- Keeps fingers and fluff off a spinning magnet and a circuit board at the rear of a small motor.
- Datum: rear end of the motor can, distances rearward, mm.
- Can: 24.4 diameter, its edge chamfered by 0.3.
- Board: 23 diameter, from 1.5 to 2.7, soldered to the motor.
- Magnet: 14 diameter, turning, ends at 11. Sensors beside it end at 11 too.
- Socket on the board: 13.9 wide, from 2.7 to 7.5. It opens sideways and reaches 12.75 from the axis; its plug must go in with the cover on.
- An equal cover on the opposite motor faces it; each has room up to 23.
- It goes on and comes off by hand, many times, without tools or loose parts.
- Dry rooms; 6,000 a year.

A cover that snaps on many times needs a tough, flexible plastic, so I mould it in PP with walls of 0.95 to 1.65 mm.

A skirt 3 mm long slides over the can with 0.15 mm of play all round. Above it the inside narrows to 23.3 mm, and that step stops on the can's end. The roof's inner face is at 12 mm, 1 mm beyond the magnet, and the whole cap ends at 13.

The board's edge gives something to snap under. Two tongues, about 8 mm wide, stand between slits that run to 10 mm behind the can, so they are long enough to flex. Each carries a bead that reaches 0.35 mm under the board. Both flanks of the bead slope: the cap strips off its mould core without slides, and a pinch and pull takes it off the motor. The fingers must grip beside the tongues, since a squeeze on them presses the beads further under the board.

A notch, 15.3 mm wide at the rim and slightly narrower above, lets the socket through. The outside has 1° of draft, and its end is rounded.

CAD program (CadQuery, mm):

```python
"""Encoder cap. Its skirt slides over the can as far as the shoulder, and the beads on two tongues snap under the board; a notch lets the socket through.
Both flanks of the beads slope, so that it strips from the mould and a pinch beside the tongues pulls it off."""

from math import degrees, radians, tan
import cadquery as cq

CAN_D = 24.4
REAR_BOSS_L = 1.5
BOARD_D = 23
BOARD_T = 1.2
BOARD_TOP = REAR_BOSS_L + BOARD_T
SOCKET_W = 13.9
SOCKET_H = 4.8
CAP_L, CAP_SKIRT, CAP_WALL, CAP_PLAY, CAP_DRAFT = 13, 3, 1, 0.15, 1
CAP_BARB, CAP_BEAD = 0.35, (0.8, 1.1)  # beads that snap under the board: their hold, and where their crests begin and end
TONGUE_W, TONGUE_ROOT, CAP_SLIT = 8, 10, 1.2  # the two tongues that carry them

CAP_BORE = CAN_D + 2 * CAP_PLAY


def cap_outside():
    """z = 0 at the end of the can."""
    rim = CAP_BORE / 2 + CAP_WALL
    return (
        cq.Workplane("XY", origin=(0, 0, -CAP_SKIRT))
        .circle(rim)
        .extrude(CAP_SKIRT + CAP_L, taper=CAP_DRAFT)
        .faces(">Z")
        .edges()
        .fillet(1.2)
    )


outside, room_r, room_l, bead_r = cap_outside(), BOARD_D / 2 + CAP_PLAY, CAP_L - CAP_WALL, BOARD_D / 2 - CAP_BARB
roof = (room_r - room_l * tan(radians(CAP_DRAFT)), room_l)
bead_top, bead_arc = CAP_BEAD[1] + room_r - bead_r, degrees((TONGUE_W + CAP_SLIT) / bead_r)

room = (
    cq.Workplane("XZ")
    .polyline([
        (0, -CAP_SKIRT),
        (CAP_BORE / 2 + CAP_SKIRT * tan(radians(CAP_DRAFT)), -CAP_SKIRT),
        (CAP_BORE / 2, 0),
        (room_r, 0),
        roof,
        (0, room_l),
    ])
    .close()
    .revolve(360, (0, 0, 0), (0, 1, 0))
    .faces(">Z")
    .edges()
    .fillet(CAP_WALL / 2)
)
cap = outside.cut(room)

bead = (
    cq.Workplane("XZ")
    .polyline([(room_r, 0), (room_r, bead_top), (bead_r, CAP_BEAD[1]), (bead_r, CAP_BEAD[0])])
    .close()
    .revolve(bead_arc, (0, 0, 0), (0, 1, 0))
)
for angle in (90, 270):
    cap = cap.union(bead.rotate((0, 0, 0), (0, 0, 1), angle - bead_arc / 2))

slit_h = CAP_SKIRT + TONGUE_ROOT
slit = (
    cq.Sketch()
    .trapezoid(CAP_SLIT + 0.5, slit_h, 90 - CAP_DRAFT)
    .vertices(">Y")
    .fillet(CAP_WALL / 2)
)
slits = (
    cq.Workplane("XZ", origin=(0, 0, slit_h / 2 - CAP_SKIRT))
    .rarray(TONGUE_W + CAP_SLIT, 1, 2, 1)
    .placeSketch(slit)
    .extrude(CAN_D, both=True)
)
cap = cap.cut(slits)

notch_h = CAP_SKIRT + BOARD_TOP + SOCKET_H + 0.3
notch = (
    cq.Workplane("YZ", origin=(0, 0, notch_h / 2 - CAP_SKIRT))
    .placeSketch(cq.Sketch().trapezoid(SOCKET_W + 1.4, notch_h, 87))
    .extrude(CAN_D)
)

result = cap.cut(notch)
```
